Corner uprights for a show cart, four to a cart and eight a year. Heights are from the plywood floor on which they stand.

Two rails meet each upright at right angles, at the bottom and again at the top. The bottom rails are 25 x 25 mm, centred at 12.5 mm. The top rails are 25 x 50 mm, with screws at 506.5 and 531.5 mm, and end level with the upright at 544 mm. Every rail brings M5 button-head screws in its end (head 9.5 mm across, 2.75 high, 3 mm key), already started, which have to be tightened after the joint is together.

A panel now, and cladding later, will be screwed to the uprights at heights that aren't all known. A safety line can pull 110 N at a top rail, shared by two uprights. The top ends are open to people's hands.

Fixings at unknown heights call for a slot, not holes. So the upright is a length of 25 x 25 mm slotted aluminium bar, sawn to 544 mm.

The same slots make the corner joint. The rails' screw heads slide in from the end: they are 9.5 mm wide and 2.75 high, in a slot 12 mm wide inside. To tighten them, the key needs a way through from the opposite side. That is why 4.5 mm holes cross the bar in both directions at 12.5, 506.5 and 531.5 mm.

Taken as a cantilever, which is worse than the real frame, each upright sees 55 N x 544 mm. On a section modulus of about 1,580 mm³ that is 19 MPa, little for 6063-T6. The outer edge of the top end gets a 0.3 mm chamfer, so it doesn't cut hands.

The model, in CadQuery:

```python
"""Post. Z points up, and z = 0 is at half its length, 272 mm above the plywood floor."""

import cadquery as cq

CLEARANCE = 128
TOP = 687
BAR, BAR_CORNER, SLOT, SLOT_LIP, SLOT_ROOM, SLOT_STRAIGHT, SLOT_DEEP, CORE = 25, 1.5, 6.2, 1.8, 12, 5, 7.5, 4.2  # 25 series profile, for 6 mm slot nuts
KEY_HOLE = 4.5
POST_BREAK = 0.3  # the chamfer round a post's top end, which lies open to the hand
FLOOR_T = 15
DECK = CLEARANCE + FLOOR_T
POST_LENGTH = TOP - DECK

KEY_HEIGHTS = [z - POST_LENGTH / 2 for z in (BAR / 2, POST_LENGTH - 1.5 * BAR, POST_LENGTH - BAR / 2)]


def make_bar():
    """25 series slotted profile with 6 mm slots: 25 x 25, before its core hole."""
    face, mouth, room = BAR / 2, SLOT / 2, SLOT_ROOM / 2
    half = [(face + 1, mouth), (face - SLOT_LIP, mouth), (face - SLOT_LIP, room), (face - SLOT_STRAIGHT, room), (face - SLOT_DEEP, room - SLOT_DEEP + SLOT_STRAIGHT)]
    slot = (
        cq.Workplane("XY", origin=(0, 0, -POST_LENGTH / 2))
        .polyline(half + [(u, -v) for u, v in half[::-1]])
        .close()
        .extrude(POST_LENGTH)
        .edges("|Z")
        .fillet(0.4)
    )
    bar = cq.Workplane("XY").box(BAR, BAR, POST_LENGTH).edges("|Z").fillet(BAR_CORNER)
    for turn in (0, 90, 180, 270):
        bar = bar.cut(slot.rotate((0, 0, 0), (0, 0, 1), turn))
    return bar


def make_post():
    post = (
        make_bar()
        .faces(">Z")
        .edges()
        .chamfer(POST_BREAK)
        .faces(">Z")
        .workplane(origin=(0, 0, 0))
        .hole(CORE)
    )
    for plane in ("YZ", "XZ"):  # the key reaches the rails' screws through these
        keys = (
            cq.Workplane(plane)
            .workplane(offset=-BAR)
            .pushPoints([(0, z) for z in KEY_HEIGHTS])
            .circle(KEY_HOLE / 2)
            .extrude(2 * BAR)
        )
        post = post.cut(keys)
    return post


result = make_post()
```
